- Covers the lower corner of a pallet robot, below a safety scanner. Datum: the robot's middle and the floor; x to the side, y to the end, z up.
- Neighbouring faces: side hatch at x 410, end panel at y 628.
- Frame: a rib's face at y 398, with M6 clearance holes at x 362 and 390, z 159; a wall's face at x 224, with holes at y 608, z 138 and 160. Screws come from inside the frame.
- An 8 mm hinge pin of the hatch enters at x 398, y 398, z 54, with about 26 N.
- A caster at x 328, y 542 sweeps a radius of 96.
- The scanner, radius 52 at x 368, y 588, reaches down to z 166. It looks out above z 176.
- The rim above reaches x 455, y 675.
- A 2 mm top plate round the scanner's foot, z 174 to 176, is welded inside the cover's upper edge.
- Knocks and scrapes; 800 a year.

The caster decides the outside. Its sweep reaches x 424, beyond the hatch's face at 410, so the corner must stand proud. I set its faces at x 430 and y 650, which leaves 4 mm to the wheel inside 2 mm sheet, and run them back to the neighbours by 45 degree ramps.

One strip of DC01, laser-cut, bent four times and rolled to 65 mm at the corner, makes the whole cover but for the top plate. That radius also passes the scanner's foot by more than 6 mm. The strip stands from z 44 to 176, just up to the scanner's view.

Its ends turn in as flanges, 62 mm along the rib and 32 along the wall, and carry clinched M6 nuts in 8.7 mm holes, so no screw shows outside. The rib flange also has an 8.3 mm hole for the hinge pin. Powder coat covers all but the nuts' threads, which are plugged, and goes on once the top plate is welded in.

The part in build123d (millimetres):

```python
"""Scanner lower cover.

It is drawn at positive x, as the brief gives its places, and mirrored at the end: the finished part lies at negative x.
"""

from build123d import *

SIDE_X, END_Y = 410, 628                         # the waist: faces of hatches and drawers
SKIN = 2                                         # sheet of all covers
BODY_X, BODY_Y, BODY_R = 430, 650, 65
SEAM_X, SEAM_Y = 224, 398
SKIRT_Z = 44
SLOT_Z0 = 176
FLANGE_X, FLANGE_Y = 348, 596                    # where the corner covers' return flanges end
COVER_SCREWS = {"lower": ([(362, 159), (390, 159)], [(608, 138), (608, 160)]),    # (x, z) in the rib, (y, z) in the wall
                "upper": ([(362, 262), (390, 262)], [(608, 243), (608, 273)])}
HINGE_X = 398
HINGE_Z = 54
HINGE_D = 8
CLINCH_HOLE = 8.7
X, Y, Z = Vector(1, 0, 0), Vector(0, 1, 0), Vector(0, 0, 1)
CUT = Mode.SUBTRACT
BASE = (Align.CENTER, Align.CENTER, Align.MIN)


def at_z(z):
    return Plane.XY.offset(z)


def facing(origin, way, across=None):
    """A place whose z axis points along way."""
    return Location(Plane(origin, x_dir=across, z_dir=way))


def outline(points, plane=Plane.XY):
    """A closed sketch through points (u, v); a third number rounds that corner."""
    with BuildSketch() as sketch:
        Polygon(*[p[:2] for p in points], align=None)
        for u, v, radius in (p for p in points if len(p) > 2):
            fillet(sketch.vertices().sort_by_distance((u, v, 0))[0], radius)
    face = sketch.face()
    return plane * (face if face.normal_at().Z > 0 else -face)


def folded(points, thickness, plane=Plane.XY):
    """Section of a bent sheet that lies to the left of a line through points. The inside radius is one thickness, or a point's third number."""
    line = [Vector(p[:2]) for p in points]
    ways = [(b - a).normalized() for a, b in zip(line, line[1:])]
    near, far = [], []
    for point, spot, before, after in zip(points, line, ways[:1] + ways, ways + ways[-1:]):
        across = Z.cross(before + after) * (thickness / (1 + before.dot(after)))
        turn, radius = before.cross(after).Z, point[2] if len(point) > 2 else thickness
        radii = [(), ()] if abs(turn) < 1e-9 else [(radius + thickness,), (radius,)][::1 if turn > 0 else -1]
        near.append((spot.X, spot.Y, *radii[0]))
        far.append((spot.X + across.X, spot.Y + across.Y, *radii[1]))
    return outline(near + far[::-1], plane)


def pegs(starts, way, diameter, length, mode=Mode.ADD):
    """Adds a cylinder along way at each start."""
    with Locations(*[facing(start, way) for start in starts]):
        Cylinder(diameter / 2, length, align=BASE, mode=mode)


def holes(mouths, way, diameter, depth):
    pegs(mouths, way, diameter, depth, CUT)


COVER_LINE = [(FLANGE_X, SEAM_Y), (SIDE_X, SEAM_Y), (BODY_X, SEAM_Y + BODY_X - SIDE_X), (BODY_X, BODY_Y, BODY_R - SKIN),
              (SEAM_X + BODY_Y - END_Y, BODY_Y), (SEAM_X, END_Y), (SEAM_X, FLANGE_Y)]


def clinch_holes(level):
    in_rib, in_wall = COVER_SCREWS[level]
    holes([(x, SEAM_Y, z) for x, z in in_rib], Y, CLINCH_HOLE, SKIN)
    holes([(SEAM_X, y, z) for y, z in in_wall], X, CLINCH_HOLE, SKIN)


def make_lower_cover():
    with BuildPart() as cover:
        extrude(folded(COVER_LINE, SKIN, at_z(SKIRT_Z)), SLOT_Z0 - SKIRT_Z)
        clinch_holes("lower")
        holes([(HINGE_X, SEAM_Y, HINGE_Z)], Y, HINGE_D + 0.3, SKIN)
    return cover.part


piece = make_lower_cover()

with BuildPart() as other:
    add(mirror(piece, Plane.YZ, mode=Mode.PRIVATE))

result = other.part
```
